Behind a 96 mm square service opening in a robot's ABS rear skin, this part carries the controls and closes off the inside. The datum is the opening's centre on the skin's inner face, seen from outside, x right and y up. It takes a snap-in switch (cut-out 19.2 x 13 mm, panel 0.8 to 2.5) at (27, -25), a socket with a 20 mm thread at (-27, -25) and a pull knob with a 12 mm neck at (0, 9). The flap turns on 3 mm pins at y = 31, 3.5 mm behind the datum, and has a 6 x 3 mm magnet on its back at (0, -41), which another must hold with under 4 N. Steel angles with M5 threads stand 28.1 mm behind the datum at (±22, 17); screws there pull the skin home. There is 124 mm of width. Hands pull and push the controls with up to 100 N. 300 a year.

The part joins a deep box, cross holes and a pillar in one piece, and it has to be cemented to an ABS skin. At 300 a year I print it in ABS.

It is 104 x 110 mm outside and 28 mm deep, so its back meets the steel angles. The side walls are 4.7 mm thick, enough to hold the hinge pins, which are pushed in from outside through 3.1 mm holes and glued there, since the fit is loose. The back is 2 mm, inside the range that the switch snaps into, and thickens to 3 mm in 14 mm discs under the two M5 screws.

A 12 x 18 mm pillar reaches up to the datum, and the flap shuts on it. Its stepped hole takes the flap's magnet and seats the second one 1.2 mm behind it, which keeps the pull low. The second one is glued in too, or the flap's magnet would draw it out of its 6.2 mm hole. The 2 mm back round the pull knob is the weak spot, and 100 N there is to be tested.

CAD program (build123d, mm):

```python
"""Switch box. Bonded behind the hatch, it carries the main switch, the charging socket, the brake release, the hinge pins and the shell's two screws"""

import math
from build123d import *

WIDTH = 535
LENGTH = 590
CROWN_R, CORNER_R = 535, 222
WALL = 3  # formed ABS
CHANNEL_Y = -289
HATCH_Z = 141
CLEAR = {3: 3.4, 4: 4.5, 5: 5.5, 6: 6.6}
MAGNET = (6, 3)
TRAY_Z = 186
SHELL_ANGLE_X = 22
SHELL_ANGLE_WAYS = (81, 99)
SHELL_ANGLE_HOLE = 28
HINGE_Y = CHANNEL_Y + 6.5
HINGE_Z = 172
HINGE_PIN = (3, 20)
BOX_OUT, BOX_IN, BOX_DEEP, BOX_FLOOR = (104, 110), (94.6, 101), 28, 2
SWITCH_AT, INLET_AT, KNOB_AT = (27, 116), (-27, 116), (0, 150)
MAGNET_Z, MAGNET_GAP = 100, 1.2  # across this gap the catch holds with under 4 N
KNOB_THREAD = 12
ROCKER_CUT_L = 19.2  # cut-out length
ROCKER_CUT_W = 13  # cut-out width
GX_THREAD = 20  # thread, pitch 1 mm
UP = (Align.CENTER, Align.CENTER, Align.MIN)
DOWN = (Align.CENTER, Align.CENTER, Align.MAX)
SIDES = (1, -1)


def polar(radius, angle):
    return Vector(radius * math.cos(math.radians(angle)), radius * math.sin(math.radians(angle)))


def heading(v):
    return math.degrees(math.atan2(v.Y, v.X))


def apex(a, ra, b, rb):
    """The point ra from a and rb from b, to the left of the way from a to b."""
    d = (b - a).length
    return a + polar(ra, heading(b - a) + math.degrees(math.acos((ra * ra + d * d - rb * rb) / (2 * ra * d))))


SIDE_CENTRE, END_CENTRE = Vector(WIDTH / 2 - CROWN_R, 0), Vector(0, LENGTH / 2 - CROWN_R)
CORNER_CENTRE = apex(SIDE_CENTRE, CROWN_R - CORNER_R, END_CENTRE, CROWN_R - CORNER_R)
CORNER_FROM, CORNER_TO = heading(CORNER_CENTRE - SIDE_CENTRE), heading(CORNER_CENTRE - END_CENTRE)


def rim(angle, inset=0):
    """The point of the plan outline at which it faces the given way."""
    way = polar(1, angle)
    folded = heading(Vector(abs(way.X), abs(way.Y)))
    centre, radius = (SIDE_CENTRE, CROWN_R) if folded < CORNER_FROM else (CORNER_CENTRE, CORNER_R) if folded < CORNER_TO else (END_CENTRE, CROWN_R)
    p = centre + polar(radius - inset, folded)
    return Vector(math.copysign(p.X, way.X), math.copysign(p.Y, way.Y))


def on_rim(angle, inset, z):
    return Location(rim(angle, inset) + Vector(0, 0, z), (0, 0, angle))


SHELL_ANGLES = {
    1: [on_rim(way, WALL + 0.1, TRAY_Z) * Rot(0, 0, 180) for way in SHELL_ANGLE_WAYS],
    -1: [Location((s * SHELL_ANGLE_X, CHANNEL_Y + WALL + BOX_DEEP + 0.1, TRAY_Z), (0, 0, 90)) for s in SIDES],
}
SHELL_SCREWS = {end: [angle * Location((-WALL - 0.1, 0, -SHELL_ANGLE_HOLE), (0, -90, 0)) for angle in SHELL_ANGLES[end]] for end in SIDES}


def bore(d, depth, places):
    """Blind holes in the part that is being built, each down the z of its place."""
    with Locations(*places):
        Cylinder(d / 2, depth, align=DOWN, mode=Mode.SUBTRACT)


def aimed(at, way):
    """A place whose z points the given way."""
    return Plane(at, z_dir=way).location


HATCH = Location((0, CHANNEL_Y + WALL, HATCH_Z), (90, 0, 0))  # on the shell's inner face: y up, z outward
HINGE_AT = Vector(0, HINGE_Z - HATCH_Z, CHANNEL_Y + WALL - HINGE_Y)


def level(points, z):
    return [Pos(*tuple(p)[:2], z) for p in points]


with BuildPart() as box:
    with BuildSketch():
        RectangleRounded(*BOX_OUT, 8)
    extrude(amount=-BOX_DEEP)
    with BuildSketch():
        RectangleRounded(*BOX_IN, 3)
    extrude(amount=BOX_FLOOR - BOX_DEEP, mode=Mode.SUBTRACT)
    with Locations((0, MAGNET_Z - HATCH_Z - 3)):
        Box(12, 18, BOX_DEEP, align=DOWN)  # the flap shuts on this
    with Locations((0, MAGNET_Z - HATCH_Z)):
        CounterBoreHole(MAGNET[0] / 2 + 0.1, MAGNET[0] / 2 + 1, MAGNET[1] + MAGNET_GAP, 2 * MAGNET[1] + MAGNET_GAP)
    bore(HINGE_PIN[0] + 0.1, BOX_OUT[0], [aimed(HINGE_AT + Vector(BOX_OUT[0] / 2, 0), (1, 0, 0))])
    with BuildSketch(Plane(origin=(0, -HATCH_Z, -BOX_DEEP))):
        with Locations(SWITCH_AT):
            Rectangle(ROCKER_CUT_L, ROCKER_CUT_W)
        with Locations(INLET_AT):
            Circle(GX_THREAD / 2 + 0.2)  # GX20 socket
        with Locations(KNOB_AT):
            Circle(KNOB_THREAD / 2 + 0.2)
    extrude(amount=BOX_FLOOR, mode=Mode.SUBTRACT)
    with Locations(*level([(HATCH.inverse() * screw).position for screw in SHELL_SCREWS[-1]], -BOX_DEEP)):
        Cylinder(7, WALL, align=UP)
        Hole(CLEAR[5] / 2)

result = box.part
```
